Wrist joint body, 2,400 a year, for a robot arm in kitchen steam. z runs along the joint toward its cap, x out of a side port; zero is where they cross.

- Gear: 80 across, seats at z -25 from below, 12 M3 on a 74 circle. The turning link starts at z -50.5; a rubber ring, 9 wide with a bead, sits on the body's last 6 mm and covers the gap.
- Stator: 50 x 14, z -20 to -6.
- Brake: disc 62 across on a floor at z -0.8; plate at z 3.9, M3 on radius 34.5 at 30, 115, 245, 330° and on 35 at 68, 160, 200, 292°.
- Electronics: 78 across, above the brake.
- Cap: 90 across, gasket at z 44.
- Port: face at x 53; spigot 75.94 x 8 with eight radial M3, 4.4 behind the face, and a 3 mm dowel.

Plugged cables pass from port to electronics. Peak torque 54 N m.

A barrel with a port in its side and rooms at both ends is a casting's shape. Gravity die casting in A356 suits 2,400 a year, and one sand core can form both rooms, the port and the cable window. Seats are then milled from three sides.

The barrel is 90 mm across, which leaves 5 mm of wall round the gear and 4 mm round the electronics. Between gear seat and brake the metal stays solid from the 50 mm stator bore outward, but for the cable window, and leads the motor's heat to the skin. A 1 mm step stops the stator at z -6.

The cable window, 22 x 39 mm, stays 3 mm clear of the stator bore; a 6 mm hole lets the motor leads into it.

At the port, 54 N m puts about 2 x 54 / (8 x 0.04) = 340 N on the most loaded M3 screw. The open end has a recessed seat with a groove for the rubber ring's bead. The cap slips over a thin lip.

The part in build123d (millimetres):

```python
"""Small housing."""

import math
from types import SimpleNamespace as Sizes
from build123d import *

def sin(degrees):
    return math.sin(math.radians(degrees))


def cos(degrees):
    return math.cos(math.radians(degrees))


def polar(r, degrees):
    return r * cos(degrees), r * sin(degrees)


def spaced(count, start=0):
    return [start + k * 360 / count for k in range(count)]


def frame(origin, x, z):
    return Plane(origin=origin, x_dir=x, z_dir=z).location


UP = Vector(0, 0, 1)
PITCH = {2: 0.4, 3: 0.5, 4: 0.7, 5: 0.8, 6: 1, 8: 1.25, 10: 1.5, 12: 1.75}
CLEAR = {2: 2.4, 3: 3.4, 4: 4.5, 5: 5.5, 6: 6.6, 8: 9, 10: 11, 12: 13}
SUNK_HEAD = {3: (6.72, 2), 4: (8.96, 2.5)}  # ISO 10642
DOWN = -UP
STAND, HANG = (Align.CENTER, Align.CENTER, Align.MIN), (Align.CENTER, Align.CENTER, Align.MAX)


def section(*corners, plane=Plane.XZ):
    """A closed outline. A third figure chamfers that corner, or rounds it if it is negative."""
    with BuildSketch(plane) as sketch:
        with BuildLine():
            Polyline(*(c[:2] for c in corners), close=True)
        make_face()
        for x, y, size in (c for c in corners if len(c) > 2):
            corner = sketch.vertices().sort_by_distance((x, y, 0))[0]
            chamfer(corner, size) if size > 0 else fillet(corner, -size)
    return sketch.sketch


def band(inner, outer, low, high):
    return section((inner, low), (outer, low), (outer, high), (inner, high))


def axial(r, z, angles, along):
    return [(Vector(*polar(r, a), z), along) for a in angles]


def radial(r, z, angles, at=Location()):
    return [(Plane(at).from_local_coords((*polar(r, a), z)), -Plane(at).x_dir * cos(a) - Plane(at).y_dir * sin(a)) for a in angles]


def spots(points, z, along):
    return [(Vector(x, y, z), along) for x, y in points]


def drilled(places, d, depth, blind=False, ream=False, bore=None, sink=0):
    """Like holes. places: mouth and direction of each; bore: diameter and depth of a counterbore; sink: diameter of a countersink."""
    return Sizes(places=places, d=d, depth=depth, blind=blind, ream=ream, bore=bore, sink=sink, tap=0)


def tapped(places, m, depth, blind=True, pitch=None, bore=None, run_out=2):
    pitch = pitch or PITCH[m]
    holes = drilled(places, round(m - pitch + 0.01, 1), depth + run_out * pitch * blind, blind, bore=bore)
    holes.tap, holes.pitch, holes.tap_depth = m, pitch, depth
    return holes


def sunk(places, m, depth):
    return drilled(places, CLEAR[m], depth, sink=SUNK_HEAD[m][0])


def drill(*patterns):
    """Cuts hole patterns into the part that is being built."""
    for h in patterns:
        with Locations(*(Plane(origin=at, z_dir=-along) for at, along in h.places)):
            Cylinder(h.d / 2, h.depth, align=HANG, mode=Mode.SUBTRACT)
            if h.blind:
                with Locations((0, 0, -h.depth)):
                    Cone(0, h.d / 2, 0.3 * h.d, align=HANG, mode=Mode.SUBTRACT)
            if h.tap:
                Cylinder(h.tap / 2, h.tap_depth, align=HANG, mode=Mode.SUBTRACT)
            if h.bore:
                Cylinder(h.bore[0] / 2, h.bore[1], align=HANG, mode=Mode.SUBTRACT)
            if h.sink:
                Cone(0, h.sink / 2, h.sink / 2, align=HANG, mode=Mode.SUBTRACT)


def joint_sizes(**given):
    j = Sizes(**given)
    j.face = -j.out - j.spigot  # outer face of the output flange
    j.spline = 1 - j.out  # the circular spline seats here
    j.mouth = 3.5 - j.out  # the housing's open end
    j.race = j.spline + j.spline_h  # crossed roller bearing
    j.brim = j.race + j.race_h  # flexspline's brim
    j.plate = j.brim + j.brim_h  # bearing plate
    j.seat = j.plate + j.plate_h  # the gear seats in the housing here
    j.stack = j.seat + j.winding + j.motor_gap  # stator's laminations
    j.stack_top = j.stack + j.stack_h
    j.roof = j.stack_top + j.winding + 1
    j.front_bearing, j.rear_bearing = j.face + j.web + 1, j.seat - 14
    j.room_r = j.r - 4
    j.lip, j.lip_r = j.rim + 5.5, j.r - 2.7  # the cap's pilot
    j.floor = j.port_x - j.spigot - 0.5  # of the side port's socket
    j.lead_z = j.stack_top + j.winding / 2 - 0.5
    return j


LARGE = joint_sizes(
    name="Large", r=60, rim=59, top=78, corner=14, out=75, port_r=57, port_x=71, spigot_r=52, spigot=10, web=5,
    m=4, count=12, ring_screw=10, ring_at=5.5, spline_screw=16, spline_clock=3.75, gear_screw=35,
    gear=25, gear_r=55, gear_pcr=51, spline_r=42.5, spline_pcr=38.5, teeth_r=32, race_r=43, spline_h=12, race_h=19, brim_h=3, plate_h=5, wave_h=8,
    journal_r=15, bearing_r=21, stator_r=38, air_r=28, stack_h=18, winding=5, motor_gap=2, window_x=43, hollow_x=39, feed_pad=2.5,
    snap_w=2.3, snap_t=1.5, bore_groove=0.6, key_d=4, key_l=10, key_at=3.5,
    board_r=53, cap_post=35, flare=30, tube_r=40, tube_wall=4, tube_lap=20, tube_screw=10, amps=10, rated=87, peak=204)
SMALL = joint_sizes(
    name="Small", r=45, rim=44, top=66, corner=11, out=53, port_r=42, port_x=53, spigot_r=38, spigot=8, web=3.5,
    m=3, count=8, ring_screw=10, ring_at=4.4, spline_screw=12, spline_clock=11.25, gear_screw=25,
    gear=17, gear_r=40, gear_pcr=37, spline_r=30, spline_pcr=27, teeth_r=22, race_r=30, spline_h=8, race_h=14, brim_h=2, plate_h=3, wave_h=4.5,
    journal_r=12.5, bearing_r=18.5, stator_r=25, air_r=17.5, stack_h=14, winding=4, motor_gap=1, window_x=28, hollow_x=35, feed_pad=0.75,
    snap_w=1.75, snap_t=1.2, bore_groove=0.5, key_d=3, key_l=8, key_at=3,
    board_r=39, cap_post=25, flare=22, tube_r=30, tube_wall=3, tube_lap=16, tube_screw=8, amps=3.5, rated=24, peak=54)
GEAR_SCREWS = spaced(12, 15)
KEY_ANGLE, KEY_FIT = 90, 0.02  # a dowel in each spigot enters a notch in its socket: it clocks the link and lines up the screws
DECK, DECK_HOLE_R, BRAKE_FLOOR = 3.9, 24, -0.8
POST_R, POSTS = 34.5, (30, 115, 245, 330)
EAR_R, EARS = 35, (68, 160, 200, 292)  # the brake's own screws
WINDOW_W, WINDOW_LOW, WINDOW_HIGH = 22, -13, 26
GAP_RING_W, GAP_RING_T = 6, 1.8
GAP_GROOVE = Sizes(width=2, depth=0.8, play=0.2)  # at the foot of the seat; a bead inside the gap ring drops into it
AT_PORT = frame((0, 0, 0), UP, (1, 0, 0))  # z out of the side port


def ring_angles(j):
    return spaced(j.count, 180 / j.count)


def notch_size(j):
    return j.key_d + KEY_FIT, j.key_at + j.key_d / 2 + 0.5


def key_notch(j, mouth, r):
    """The room of the dowel in a socket of outer radius r; z points out of its mouth."""
    width, depth = notch_size(j)
    return mouth * Rot(0, 0, KEY_ANGLE) * Solid.make_box(7, width, depth, Plane((r - 6, -width / 2, -depth)))


def deck_holes(j):
    places = axial(POST_R, DECK, POSTS, DOWN) + axial(EAR_R, DECK, EARS, DOWN)
    return [tapped(places, 3, DECK - j.roof, blind=False), tapped(spots(SINK_SCREWS, DECK, DOWN), 3, 7)] if j is LARGE else [tapped(places, 3, 7)]


def housing_holes(j):
    return Sizes(
        gear=tapped(axial(j.gear_pcr, j.seat, GEAR_SCREWS, UP), j.m, 2 * j.m + 1.2),
        leads=drilled([(Vector(j.window_x, 0, j.lead_z), Vector(-1, 0, 0))], 8 if j is LARGE else 6, j.window_x - j.stator_r + 3),
        ring=sunk(radial(j.port_r, j.port_x - j.ring_at, ring_angles(j), AT_PORT), j.m, j.port_r - j.spigot_r + 0.5))


def housing_skin(j, stock=0):
    with BuildPart() as skin:
        with Locations((0, 0, j.mouth - stock)):
            Cylinder(j.r, j.lip - j.mouth + 2 * stock, rotation=(0, 0, 180), align=STAND)
        with Locations(AT_PORT):
            Cylinder(j.port_r, j.port_x + stock, align=STAND)
        fillet(skin.edges().filter_by(GeomType.BSPLINE), 1.5)
    return skin.part


def housing_room(j, stock=0):
    """All that is hollow; stock is left on the faces that are machined."""
    with BuildPart() as room:
        with Locations(AT_PORT * Pos(0, 0, j.hollow_x)):
            Cylinder(j.spigot_r - 2, j.port_x + stock - j.hollow_x, align=STAND)
        Cylinder(j.r, 4 * j.r, rotation=(0, 0, 180), mode=Mode.SUBTRACT)
        with Locations(AT_PORT * Pos(0, 0, j.floor + stock)):
            Cylinder(j.spigot_r - stock, j.port_x - j.floor, align=STAND)
        if stock:
            cored = j.stator_r - stock - j.feed_pad  # the pad feeds the deck as it freezes, and is bored away
            bores = [(j.gear_r - stock, j.mouth - stock), (j.gear_r - stock, j.seat - stock, -3), (cored, j.seat - stock), (cored, j.roof - stock, -1.5)]
            bores += [(min(DECK_HOLE_R - stock, cored - 2), z) for z in (j.roof - stock, DECK + stock)]
        else:
            bores = [(j.gear_r, j.mouth), (j.gear_r, j.seat), (j.stator_r, j.seat), (j.stator_r, j.stack_top), (j.stator_r - 1, j.stack_top)]
            bores += [(j.stator_r - 1, j.roof), (DECK_HOLE_R, j.roof)] if j is LARGE else []
            bores += [(DECK_HOLE_R, BRAKE_FLOOR), (POCKET_R, BRAKE_FLOOR), (POCKET_R, DECK)]
        if j is LARGE:  # a cored moat round the motor saves weight
            bores += [(j.window_x, DECK + stock), (j.window_x, j.seat + 15, -4), (j.room_r, j.seat + 15, -4)]
        else:
            bores += [(j.room_r, DECK + stock, -2) if stock else (j.room_r, DECK)]
        revolve(section((0, j.mouth - stock), *bores, (j.room_r, j.lip + stock), (0, j.lip + stock)), Axis.Z)
        with BuildSketch(Plane.YZ.offset(j.window_x + 2 * (j is LARGE))):  # cable way from the port to the board
            with Locations((0, (WINDOW_LOW + WINDOW_HIGH) / 2)):
                RectangleRounded(WINDOW_W, WINDOW_HIGH - WINDOW_LOW, 5)
        extrude(amount=j.port_x - j.window_x - 3)
    return room.part


DISC_R = 31
POCKET_R = DISC_R + 0.2
SINK_X = -1
SINK_SCREWS = [(SINK_X + dx, -39.6) for dx in (-4, 4)]
j = SMALL

with BuildPart() as case:
    add(housing_skin(j))
    add(housing_room(j), mode=Mode.SUBTRACT)
    seat, shoulder = j.r - GAP_RING_T, j.mouth + GAP_RING_W
    revolve(band(seat, j.r + 1, j.mouth, shoulder), Axis.Z, mode=Mode.SUBTRACT)
    revolve(band(seat - GAP_GROOVE.depth, j.r + 1, shoulder - GAP_GROOVE.width, shoulder), Axis.Z, mode=Mode.SUBTRACT)
    revolve(section((j.lip_r, j.rim), (j.r + 1, j.rim), (j.r + 1, j.lip), (j.lip_r - 0.4, j.lip), (j.lip_r, j.lip - 0.4)), Axis.Z, mode=Mode.SUBTRACT)
    for place, r in ((Pos(0, 0, j.mouth), j.gear_r), (Pos(0, 0, j.seat), j.stator_r), (AT_PORT * Pos(0, 0, j.port_x) * Rot(180, 0, 0), j.spigot_r)):
        with Locations(place):  # lead-ins
            Cone(r + 0.5, r - 0.5, 1, align=STAND, mode=Mode.SUBTRACT)
    add(key_notch(j, AT_PORT * Pos(0, 0, j.port_x), j.port_r), mode=Mode.SUBTRACT)
    drill(*vars(housing_holes(j)).values(), *deck_holes(j))

result = case.part
```
